- Masks a valve's position indicator, so that only the colour for the present position shows.
- Datum: indicator axis at the switch box lid's flat top, x along the pipe, z up.
- The indicator is a ball of 22.5 mm radius about z 3. Its quadrants are red and yellow in turn, 90 degrees each. It turns 90 degrees, and each end can be set 5 degrees further. The quadrants facing ±x are to be seen.
- A line 5 mm wide runs over the ball's top and must be hidden when it lies across x.
- A clear dome covers everything, with an inside radius of 25 mm about z 3. Its mouth is rounded 3 mm at the lid.
- Two keys on the lid, 1.5 mm high, lie between radii 23.3 and 24.8 towards ±x. Their sides run at 45 degrees to x, through x ±5.3. They set the shroud's angle.
- No load; 0 to 60 °C; 3,000 a year.

Between ball and dome there is 2.5 mm. A shell of 24.8 mm radius with a 1.5 mm wall leaves 0.8 mm to the turning ball and 0.2 mm to the dome, which therefore holds the shroud down without screws.

- **Windows:** their sides run at 45 degrees through x ±5, which leaves the lid's keys 0.2 mm a side. At the foot each window is about 74 degrees wide, so a 90 degree quadrant overlaps it by 8 a side. An end set 5 degrees off still shows one colour.
- **Crown:** about 10 mm wide between the windows. It joins the two halves and hides the 5 mm line over the ball's top.
- **Moulding:** black ABS, so the colour in the windows stands out. The windows run down to the foot and widen upward by 2 degrees a side, so the cavity shuts on the core there and no slides are needed. The gate is at the foot, where the dome's rounded mouth leaves room for its mark.

The model, in build123d:

```python
"""Shroud. Two opposite quadrants are windows; a crown stays between them."""

from math import radians, tan
from build123d import *

CUT = Mode.SUBTRACT
DOME_SKIRT = 3
SHROUD_R = 24.8
SHELL_WALL = 1.5
CROWN = 4


def outline(points):
    with BuildSketch() as sketch:
        Polygon(*[p[:2] for p in points], align=None)
        for x, y, r in (p for p in points if len(p) == 3):
            fillet(sketch.vertices().sort_by_distance((x, y, 0))[0], r)
    face = sketch.face()
    return face if face.normal_at().Z > 0 else -face


def shell(r, skirt):
    """A half ball on a short drafted skirt."""
    with BuildPart() as part:
        with BuildSketch(Plane.XZ):
            with BuildLine():
                rim = polar(r, 3)
                Polyline((0, skirt + r), (0, 0), (rim[0] + (skirt + rim[1]) * tan(radians(3)), 0), (rim[0], skirt + rim[1]))
                RadiusArc((rim[0], skirt + rim[1]), (0, skirt + r), -r)
            make_face()
        revolve(axis=Axis.Z)
    return part.part


with BuildPart() as part:
    add(shell(SHROUD_R, DOME_SKIRT))
    add(shell(SHROUD_R - SHELL_WALL, DOME_SKIRT), mode=CUT)
    with BuildSketch(), PolarLocations(0, 2):
        add(outline([(CROWN + 1, 0, 2), (CROWN + 41, -40), (CROWN + 41, 40)]))
    extrude(amount=SHROUD_R + DOME_SKIRT + 1, taper=-2, mode=CUT)

result = part.part
```
